- Lifts a satellite and compass antenna clear of a drone's arm.
- Datum: the floor of the lower seat, in a foot clamped to the arm.
- Both seats are 6.1 mm bores, 12 mm deep, and face each other. The upper one is in the antenna's hub, and its floor is 88 mm above the datum.
- An M3 set screw enters each seat halfway down, both from the same side. The antenna must keep its heading.
- Antenna: 45 g, centred about 81 mm above the lower seat's mouth; its top is at 89 mm.
- Two-bladed rotors turn at up to 4,500 rpm. The mast's own frequency must lie above their beat.
- It may not disturb the compass.
- Load: 30 N by hand at the antenna's top. Wet. Yearly number: 200.

Two blades at 4,500 rpm beat at 150 Hz. The seats fix the rod at 6 mm, so stiffness has to come from the material. With the antenna and a share of the rod, 49 g at 81 mm, steel rings at about 190 Hz. Aluminium would ring at about 115 Hz, which the rotors pass through.

Stainless 316 is practically non-magnetic, so it leaves the compass alone, and it stands the wet. The hand load gives 30 x 89 = 2,670 N mm at the foot's mouth; on 21.2 mm³ that is 126 MPa, within its yield.

The rod is 88 mm long and reaches both floors. Near each end is a flat, 0.5 mm deep and 6 mm long, centred 6 mm from the end, under its set screw. The flats are milled in line, so the antenna can't twist and both screws are reached from one side. They lie inside the seats, so the free length keeps its full section. Bright bar needs only facing, chamfers, the flats and blackening.

CAD program (CadQuery, mm):

```python
"""Mast. A plain rod, with a flat for a set screw near each end."""

import cadquery as cq

LEAD_IN = 0.5
MAST_D = 6
MAST_L = 88
MAST_FLAT, MAST_SET = 0.5, 6  # a set screw on a flat at each end keeps the compass pointing ahead

r = MAST_D / 2
mast = cq.Workplane("XY").circle(r).extrude(MAST_L).faces("<Z or >Z").edges().chamfer(LEAD_IN)

for z in (MAST_SET, MAST_L - MAST_SET):
    flat = cq.Workplane("XY").box(MAST_D, MAST_FLAT, MAST_SET).translate((0, MAST_FLAT / 2 - r, z))
    mast = mast.cut(flat)

result = mast
```
